At the upper end of a transformer's inner winding, we need insulation that keeps the wire back from the end of the coil.

Datum: the coil's axis. The bobbin's tube inside is 54.6 × 70.6 mm. The winding outside it is 72.6 × 94 mm, with its front and back bowed to 150 mm radius and 11.5 mm corners. An insulating barrier 0.6 mm thick wraps the winding and reaches the bobbin's flange; the outer winding lies beyond it and is held back equally. The surface path from one winding to the other, round the barrier's end, must be 12.6 mm.

Four sleeved leads pass up through this part to 3 mm flange slots, at x = −26.1, −18.9, −11.1 and −3.9 mm, and y = −36.4, −43.6, −44.4 and −44.8 mm. The coil runs above 100 °C and is soaked in resin. We wind 10,000 coils a year.

The path runs up this margin, over the barrier and down the other side. Taking off the barrier's 0.6 mm leaves 12 mm for two equal margins, so this one is 6 mm high. That meets the requirement exactly, so the tape must be laid with care.

I wind it from narrow polyester tape, on the same machine and layer by layer with the wire. It then builds to the winding's own outline, bow and corners included, and supports the end turns. A moulded ring would have to be threaded over leads that come out of different layers.

The tape builds up round the four leads, the first of which lies against the tube, and leaves 3 mm passages in line with the flange slots. The leads' sleeves insulate them where they cross the margin. The resin then fills what gaps remain.

The part in CadQuery (millimetres):

```python
"""Primary top margin."""

from math import radians, sqrt, tan
import cadquery as cq

DRAFT = 0.5
SLOPE = tan(radians(DRAFT))
PRIMARY_TAPS = (400, 421, 442)
TUBE_W, TUBE_D, TUBE_CORNER = 54.6, 70.6, 2.5
RIB_PITCH = 15
RIB_COUNT = 6
PRIMARY_SECTION = (72.6, 94, 150, 11.5)  # 8 layers of 56 turns on film build 8.3, and the taps cross them in the bow
MARGIN_H = 6
SLEEVE_ROOM = 3  # where a margin is laid over a sleeved lead
POLE_PITCH = 7.2
RIB_XS = [(n - (RIB_COUNT - 1) / 2) * RIB_PITCH for n in range(RIB_COUNT)]
HOUSING_XS = [RIB_XS[n] for n in (1, 2, 4)]
POLE_XS = [x + side * POLE_PITCH / 2 for x in HOUSING_XS for side in (-1, 1)]
INPUT_POLES = 1 + len(PRIMARY_TAPS)
LEAD_YS = (-36.4, -43.6, -44.4, -44.8, -47.7, -51.3)  # starts leave the first layer, taps and finishes the last
LEAD_PLACES = list(zip(POLE_XS, LEAD_YS))


def tube(height):
    """The bobbin's tube; its sides are crowned by the draft of the mould's slides."""
    x, y = TUBE_W / 2, TUBE_D / 2
    return (
        cq.Workplane("XY")
        .polyline([(x, -y), (x + y * SLOPE, 0), (x, y), (-x, y), (-x - y * SLOPE, 0), (-x, -y)])
        .close()
        .extrude(height)
        .edges("|Z")
        .filter(lambda e: abs(e.Center().y) > y / 2)
        .fillet(TUBE_CORNER)
    )


def coil(width, depth, bow, corner, height):
    """A winding lies flat in the core's windows and bows out in front and behind."""
    x = width / 2
    y = depth / 2 - bow + sqrt(bow**2 - x**2)
    return (
        cq.Workplane("XY")
        .moveTo(x, -y)
        .lineTo(x, y)
        .threePointArc((0, depth / 2), (-x, y))
        .lineTo(-x, -y)
        .threePointArc((0, -depth / 2), (x, -y))
        .close()
        .extrude(height)
        .edges("|Z")
        .fillet(corner)
    )


leads = LEAD_PLACES[:INPUT_POLES]
sleeves = cq.Workplane("XY").pushPoints(leads).circle(SLEEVE_ROOM / 2).extrude(MARGIN_H)

# a margin is laid layer by layer with the wire, over the sleeved leads
result = coil(*PRIMARY_SECTION, MARGIN_H).cut(tube(MARGIN_H)).cut(sleeves)
```
